Next-to-last gear of a small robot's wheel drive. It turns at 443 rpm on a fixed 2 mm steel pin, greased. When a wheel is blocked, its output teeth push with 27.5 N. We need 80,000 a year.

Measure z along the pin. Both mating gears lie on one axis 11.4 mm away:
- driving: 14 teeth, module 0.6, 9.8 mm over the tips and 7.1 mm at the root, toothed from z = 0.7 to 5.15
- driven: 21 teeth, module 0.75, 17.2 mm over the tips and 13.8 mm at the root, from z = 5.4 to 8.0

The ratios are 14:24 and 9:21. A sleeve on the same pin ends at z = 2.9, and a fixed pad faces this gear at z = 8.3. Below z = 2.65 a motor pinion turns. The centres can drift 0.16 mm apart under load, and the teeth must stay in mesh.

Two ratios on one pin make a double gear: a 24-tooth wheel of module 0.6 and a 9-tooth pinion of module 0.75, moulded together in acetal with a 2.1 mm bore.

The wheel takes z = 2.95 to 4.95. The driven gear overlaps it in radius and starts at 5.4, so a 2 mm face leaves 0.45 mm between them. The pinion runs on to z = 8.0 and covers the whole driven face, with 0.3 mm left before the pad.

With a form factor of about 0.35, 27.5 N on 2.6 mm of face gives 27.5/(2.6 x 0.75 x 0.35) = 40 MPa in the pinion's roots. The wheel's teeth see 27.5 x 3.4/7.2 = 13 N and about 31 MPa. Acetal bears both for a short stall. All roots are fully rounded, to keep the stress from peaking.

The pinion's profile is shifted outward against undercut, and its teeth are long, so they stay in mesh when the centres drift.

The part in build123d (millimetres):

```python
"""Third gear."""

from collections import namedtuple
from math import acos, cos, hypot, pi, radians, sin, sqrt, tan
from build123d import *

DRAFT = 1
UP = (Align.CENTER, Align.CENTER, Align.MIN)
PIN_D = 2
RUNNING, LEAD_IN = 0.1, 0.3
Gear = namedtuple("Gear", "teeth module shift tip root")
PRESSURE_ANGLE = 20
THIRD_WHEEL = Gear(24, 0.6, -0.35, 15.3, 12.6)
THIRD_PINION = Gear(9, 0.75, 0.2, 8.6, 5.2)
THIRD_FACE = 2
OUTPUT_FACE = 2.6
CROWN_END = 2.9
OUTPUT_Z = 5.4
GREASE_FILM = 0.05
THIRD_Z = CROWN_END + GREASE_FILM
STACK_END = OUTPUT_Z + OUTPUT_FACE


def polar(radius, angle):
    return radius * cos(angle), radius * sin(angle)


def lean(height, angle=DRAFT):
    """How far a drafted wall leans over its height."""
    return height * tan(radians(angle))


def lead_in(diameter, z, size=LEAD_IN):
    """The chamfer at the mouth of a hole that starts at z and runs upward."""
    with BuildPart(mode=Mode.PRIVATE) as mouth:
        with Locations((0, 0, z)):
            Cone(diameter / 2 + size, diameter / 2, size, align=UP)
    return mouth.part


def base_radius(gear):
    return gear.module * gear.teeth / 2 * cos(radians(PRESSURE_ANGLE))


def half_tooth(gear, radius):
    """Half the angle that an involute tooth takes up at this radius."""
    pressure, there = radians(PRESSURE_ANGLE), acos(min(base_radius(gear) / radius, 1))
    return (pi / 2 + 2 * gear.shift * tan(pressure)) / gear.teeth + tan(pressure) - pressure - tan(there) + there


def root_blend(gear):
    """The radius at which the round root runs into the flank, which is radial under the base circle."""
    base, root = base_radius(gear), gear.root / 2
    gap = pi / gear.teeth - half_tooth(gear, base)
    centre = root / (1 - sin(gap))
    if centre * cos(gap) < base:
        return centre * cos(gap)
    for _ in range(20):
        centre = root + base * (pi / gear.teeth - half_tooth(gear, centre))
    return hypot(base, sqrt(centre**2 - base**2) - (centre - root))


def spur_outline(gear):
    """One tooth lies on +X. The roots are fully rounded; the teeth are long, so that they stay in mesh when the load pushes two gears apart."""
    blend, tip = root_blend(gear), gear.tip / 2
    foot = blend if base_radius(gear) - blend < 0.1 else base_radius(gear)
    flank = [(r, half_tooth(gear, r)) for r in (foot, (foot + tip) / 2, tip)]
    step, wide = 2 * pi / gear.teeth, flank[0][1]
    with BuildSketch(mode=Mode.PRIVATE) as outline:
        with BuildLine():
            for at in (k * step for k in range(gear.teeth)):
                for side in (-1, 1):
                    ThreePointArc(*[polar(r, at + side * half) for r, half in flank])
                    if foot > blend:
                        Line(polar(blend, at + side * wide), polar(foot, at + side * wide))
                ThreePointArc(*[polar(tip, at + side * flank[-1][1]) for side in (-1, 0, 1)])
                ThreePointArc(polar(blend, at + wide), polar(gear.root / 2, at + step / 2), polar(blend, at + step - wide))
        make_face()
    return outline.sketch


wheel = THIRD_WHEEL
pinion = THIRD_PINION
start = THIRD_Z
face = THIRD_FACE
end = STACK_END
axle = PIN_D
draft = 0

with BuildPart() as gear:
    with BuildSketch(Plane.XY.offset(start)):
        add(spur_outline(wheel))
    extrude(amount=face)
    with BuildSketch(Plane.XY.offset(start + face)):
        add(spur_outline(pinion))
    extrude(amount=end - start - face)
    with BuildSketch(Plane.XY.offset(end)):
        Circle((axle + RUNNING) / 2 + lean(end - start, draft))
    extrude(amount=end - start, dir=(0, 0, -1), taper=draft, mode=Mode.SUBTRACT)
    add(lead_in(axle + RUNNING, start), mode=Mode.SUBTRACT)

result = gear.part
```
